Each wheel drive of a sprung toy car hangs on an arm that pivots at the body. This is the left-hand arm, 200,000 a year. Datum: the car's middle at axle height, x forward, y left, z up.

- Pivot: along y at (x 9.5, z 10), in a bore through two plastic walls, 7.6 mm across at y 26.4 and 7.43 mm at y 18. A cover wall at y 31.2 with a 7.8 mm opening must keep the arm from pulling out.
- Swing: 1 degree down, 3 degrees up, without lubrication points.
- Drive: a round motor barrel, 24.8 mm across at y 52 and 24.4 mm at y 41, along y at (x 87.5, z 0), free for gripping from y 41 to 51.8. Two 2.2 mm screws at x 105.5, z ±13.2 can clamp a 2.4 mm layer from y 41 to 43.4. They enter two bosses that start at y 43.4, 4.8 mm across there.
- Load: 80 N across the pivot, mostly along the car, acting at y 22.
- Room: the body reaches y 34.2, a post reaches y 40.2 at x 69, and the leg above starts at z 30.

The pivot needs a stiff pin that runs dry in plastic, so the whole arm, pin included, is one moulding of glass-filled nylon, painted where it shows.

The journal is 7.4 mm across and tapers to 7.2 mm at its inner end, which leaves it 0.2 mm of play in both walls. A 10 mm collar lies between the body and the cover's wall. A 4 mm core keeps its wall even. The load bends it where it joins the arm: 80 N × 15 mm / 36 mm³ = 33 MPa, well within this nylon.

At the other end a closed ring surrounds the motor barrel. A ring cannot spread open under load as a clip would. A 2.4 mm tongue on it lies under the two screws, which stop the ring turning or sliding on the barrel.

Between them the arm bows outward to about y 63.5 and passes clear of the post. It is a shallow channel under two sloping faces, with a web down its middle to the ring, which keeps it stiff. The skin is 2.6 mm thick, and 2.2 mm in the sunk panel over the web, so the web is 1.5 mm thick where it meets the skin. A web of 3.3 mm would leave a sink in the painted face, and a solid ridge on top would bring the section there to about 5 mm, so the arm has no ridge. The heel that joins the arm to the ring is a short flat, about 2.5 mm thick. A heel that reached 2 mm beyond the ring would be about 4 mm thick and would sink too, with no room for a core between walls of 2 mm. The skin, both side walls and the web run into the ring without it.

CAD program (CadQuery, mm):

```python
"""Swing arm LH."""

from math import atan2, cos, degrees, hypot, radians, sin, tan
import cadquery as cq

AXLE_X = 104  # half the wheelbase
PIVOT_X, PIVOT_Z = 9.5, 10  # the swing arm's journal
DRAFT = 1
PIN_DRAFT = 0.6
SMALL_CLEAR_D = 2.5
SMALL_BOSS_D = 4.8
SWING_PLAN = [(4.3, 37), (18.4, 37), (18.4, 44.4), (33.5, 51.8), (75.5, 41.6), (75.5, 50.6), (28.9, 63.9), (4.3, 52.3)]
SWING_ROOT, SWING_CREASE, SWING_TIP = (4.5, 52, 14.1), ((28.9, 63.5, 23.5), (33.5, 52, 22.6)), (72.5, 48, 4)
SWING_DEPTH, SWING_SKIN, SWING_WALL = 4.3, 2.6, 2.2
SWING_WEB = [(11, 10.5), (31.2, 16.8), (60, 5), (78.5, -11)]  # its lower edge, x and z
SWING_WEB_T = 1.5  # at the skin, which is 2.2 thick in the sunk panel and must not sink
JOURNAL_D, JOURNAL_Y, COLLAR_D, COLLAR_Y = 7.4, (17, 43.5), 10, (26.6, 30.8)  # the collar lies between the body and the cover's wall
BAND_R, BAND_Y = 14.4, (41, 51.8)
TONGUE_R, TONGUE_X, TONGUE_T, KEY_T, KEY_H = 16, 4.6, 2.4, 1.6, 5  # the band's tongue, measured from the wheel's axle, and its two keys
MOTOR_X = -16.5
BARREL_R = 12.4
CAP_R = 18
CAP_JOINT = 41
CAP_RIM = 51.9
CAP_SCREW_AT = (1.5, 13.2)


def lean(height, draft=DRAFT):
    return abs(height) * tan(radians(draft))


def polar(r, angle):
    return r * cos(radians(angle)), r * sin(radians(angle))


def pair(x, y):
    return [(x, y), (x, -y)]


def along(rows, x):
    """The value of rows at x, between the two nearest rows."""
    a, b = next(((a, b) for a, b in zip(rows, rows[1:]) if x <= b[0]), rows[-2:])
    return a[1] + (b[1] - a[1]) * (x - a[0]) / (b[0] - a[0])


def inset(points, by):
    """A polygon with every side moved inward."""
    turn = 1 if sum(a[0] * b[1] - a[1] * b[0] for a, b in zip(points, [*points[1:], points[0]])) > 0 else -1
    moved = []
    for a, b, c in zip([points[-1], *points], points, [*points[1:], points[0]]):
        m, n = (cq.Vector(p[1] - q[1], q[0] - p[0], 0).normalized() * turn for p, q in ((a, b), (b, c)))
        corner = cq.Vector(b[0], b[1], 0) + (m + n) * (by / (1 + m.dot(n)))
        moved.append((corner.x, corner.y))
    return moved


def faceted(sections):
    """A loft with flat faces through polygons of as many corners."""
    sides = [(a[k - 1], a[k], b[k], b[k - 1]) for a, b in zip(sections, sections[1:]) for k in range(len(a))]
    faces = [
        cq.Face.makeFromWires(cq.Wire.makePolygon([cq.Vector(*p) for p in f], close=True))
        for f in (sections[0], *sides, sections[-1])
    ]
    return cq.Solid.makeSolid(cq.Shell.makeShell(faces))


def Boss(d, z0, z1, draft=DRAFT):
    """A round boss or hole, d across at z0, that narrows toward z1 by its draft."""
    height = abs(z1 - z0)
    return cq.Solid.makeCone(d / 2, d / 2 - lean(height, draft), height, cq.Vector(0, 0, z0), cq.Vector(0, 0, z1 - z0))


def Prism(points, z0, z1, draft=DRAFT):
    """A polygon at z0 that narrows toward z1 by its draft."""
    return faceted([[(x, y, z0) for x, y in points], [(x, y, z1) for x, y in inset(points, lean(z1 - z0, draft))]])


def Block(x, y, z0, z1, draft=DRAFT):
    """A drafted block. x and y are a span, or a half size about the middle."""
    (x0, x1), (y0, y1) = (v if isinstance(v, tuple) else (-v, v) for v in (x, y))
    return Prism([(x0, y0), (x1, y0), (x1, y1), (x0, y1)], z0, z1, draft)


def facing_y(x=0, z=0):
    """A place whose z runs across the car, outward, and whose y points down."""
    return cq.Location(cq.Plane((x, 0, z), (1, 0, 0), (0, 1, 0)))


def swing_z(x, y):
    """The height of the swing arm's two top faces, which meet in the crease."""
    a, b = (cq.Vector(*p) for p in SWING_CREASE)
    normals = [(b - a).cross(cq.Vector(*p) - a) for p in (SWING_ROOT, SWING_TIP)]
    return min(a.z - (n.x * (x - a.x) + n.y * (y - a.y)) / n.z for n in normals)


def swing_roof(drop):
    """All that lies more than drop under the swing arm's top faces."""
    a, b = (cq.Vector(*p) for p in SWING_CREASE)
    sections = []
    for p in (a + (b - a) * t for t in (-1, 5)):
        top = [(p.x + dx, p.y, swing_z(p.x + dx, p.y) - drop) for dx in (-70, 0, 70)]
        sections.append([*top, (p.x + 70, p.y, -60), (p.x - 70, p.y, -60)])
    return faceted(sections)


def swing_channel():
    return cq.Workplane(obj=Prism(inset(SWING_PLAN, SWING_WALL), -3, 24)).intersect(swing_roof(SWING_SKIN))


def band():
    """A closed ring round the motor barrel, with x from the wheel's axle, y down and z outward. It carries a tongue, which two screws
    clamp to their bosses, and two keys that fit between these bosses."""
    (z0, z1), key_y = BAND_Y, CAP_SCREW_AT[1] - SMALL_BOSS_D / 2 - 0.1
    ring = cq.Workplane(obj=Boss(2 * TONGUE_R, z0, z0 + TONGUE_T)).intersect(
        Block((MOTOR_X / 2 - 3, TONGUE_X), CAP_R, z0, z1)
    )
    for side in (1, -1):
        ring = ring.union(
            Block((MOTOR_X / 2, TONGUE_X - 0.3), (side * (key_y - KEY_T), side * key_y), z0 + TONGUE_T, z0 + TONGUE_T + KEY_H)
        )
    ring = ring.union(Boss(2 * BAND_R, z0, z1, PIN_DRAFT).translate(cq.Vector(MOTOR_X, 0, 0)))
    holes = (
        cq.Workplane("XY", origin=(0, 0, z0))
        .pushPoints(pair(*CAP_SCREW_AT))
        .circle(SMALL_CLEAR_D / 2)
        .extrude(TONGUE_T)
    )
    return ring.cut(holes)


def band_bore():
    return Boss(2 * BARREL_R + 0.3, CAP_RIM + 1, CAP_JOINT - 1).moved(facing_y(AXLE_X + MOTOR_X))


def journal():
    r, (y0, y1), (c0, c1) = JOURNAL_D / 2, JOURNAL_Y, COLLAR_Y
    return (
        cq.Workplane("XY", origin=(PIVOT_X, 0, PIVOT_Z))
        .polyline([(0, y0), (r - 0.6, y0), (r - 0.1, y0 + 0.6), (r, c0 - 0.1), (COLLAR_D / 2, c0), (COLLAR_D / 2, c1), (r, c1 + 0.1), (r, y1 - 1.5), (r - 1.5, y1), (0, y1)])
        .close()
        .revolve(360, (0, 0, 0), (0, 1, 0))
    )


def journal_bore():
    return Boss(4, JOURNAL_Y[0] - 1, JOURNAL_Y[1] - 2.2).moved(facing_y(PIVOT_X, PIVOT_Z))


def slot(a, b, width):
    """A slot between two centres, from z 10 up."""
    dx, dy = b[0] - a[0], b[1] - a[1]
    return (
        cq.Workplane("XY", origin=((a[0] + b[0]) / 2, (a[1] + b[1]) / 2, 10))
        .slot2D(hypot(dx, dy) + width, width, degrees(atan2(dy, dx)))
        .extrude(16)
    )


def swing_arm():
    def middle(x):
        return along([(10, 47.6), (31.2, 57.6), (74, 46.9)], x)

    heel_x, heel_z = polar(BAND_R - 0.2, 150)  # a short flat runs from here down to the arm's top face
    heel = [(AXLE_X + MOTOR_X + x, z) for x, z in ((heel_x, heel_z), (heel_x - 2.3, heel_z - 4), (heel_x - 2.35, 0), (heel_x, 0))]

    bend = (11.5, middle(11.5) + 0.4)
    panel = slot((11.5, 42.5), bend, 4).union(slot(bend, (24.5, middle(24.5)), 4)).cut(cq.Workplane(obj=swing_roof(0.4)))

    saddle = cq.Workplane(
        obj=Block((PIVOT_X - JOURNAL_D / 2 - 0.3, PIVOT_X + JOURNAL_D / 2 + 0.3), (SWING_PLAN[0][1] + 0.3, JOURNAL_Y[1] + 0.3), PIVOT_Z + 10, PIVOT_Z)
    ).intersect(swing_roof(1))

    # in the channel, and down to the band; its top ends inside the skin
    rows = [(x, low, swing_z(x, middle(x)) - SWING_SKIN / 2) for x, low in SWING_WEB]
    web = faceted([
        [
            (x, middle(x) + side * (SWING_WEB_T / 2 - lean(top - z)), z)
            for side, z in ((1, low), (1, top), (-1, top), (-1, low))
        ]
        for x, low, top in rows
    ])

    return (
        cq.Workplane(obj=Prism(SWING_PLAN, -3, 25))
        .intersect(swing_roof(0))
        .cut(swing_roof(SWING_DEPTH))
        .cut(swing_channel())
        .cut(panel)
        .union(faceted([[(x, y + way * (0.3 + lean(z)), z) for x, z in heel] for y, way in zip(BAND_Y, (1, -1))]))
        .union(cq.Workplane(obj=band().val().moved(facing_y(AXLE_X))))
        .union(saddle)
        .union(web)
        .union(journal())
        .cut(journal_bore())
        .cut(band_bore())
    )


result = swing_arm()
```
